- A toy quadcopter holds its height by air pressure. This part covers the sensor: slow pressure changes must pass, gusts from the propellers must not.
- It rests on a foam frame, 5.8 x 6.3 mm outside with a window of 2.6 x 3.1 mm, whose top is 1.5 mm above the circuit board.
- The sensor under the window is 0.95 mm high and must not be touched.
- Above the frame at least 4 mm is free.
- It must stay in place through vibration and falls from 1 m, with no screws or clips.
- Dry rooms only. One for each aircraft, 100,000 a year.

Pressure has to pass while draught is damped, which is what open-cell foam does: air seeps through the cells, but a gust loses its speed in them. A solid cap would need a small hole, and a jet could blow straight through that.

The outline matches the frame, 5.8 x 6.3 mm with 0.6 mm corners, so the two can be lined up by their edges. There is no window, because the air goes through the foam itself. Adhesive is kept to the rim; over the window it would close the cells.

A thickness of 2 mm gives the air a longer way and keeps the piece stiff enough to span the 2.6 mm window. It uses half of the free height. The piece is blanked from strip on a steel-rule die.

CAD program (build123d, mm):

```python
"""Barometer foam. Open cells let the pressure through and keep the propellers' draught out."""

from build123d import *

FOAM_CORNER = 0.6
BAROMETER_FOAM = (5.8, 6.3, 2)
size = BAROMETER_FOAM
corner = FOAM_CORNER
window = None

with BuildPart() as body:
    with BuildSketch():
        RectangleRounded(size[0], size[1], corner)
        if window:
            RectangleRounded(*window, corner, mode=Mode.SUBTRACT)
    extrude(amount=size[2])

result = body.part
```
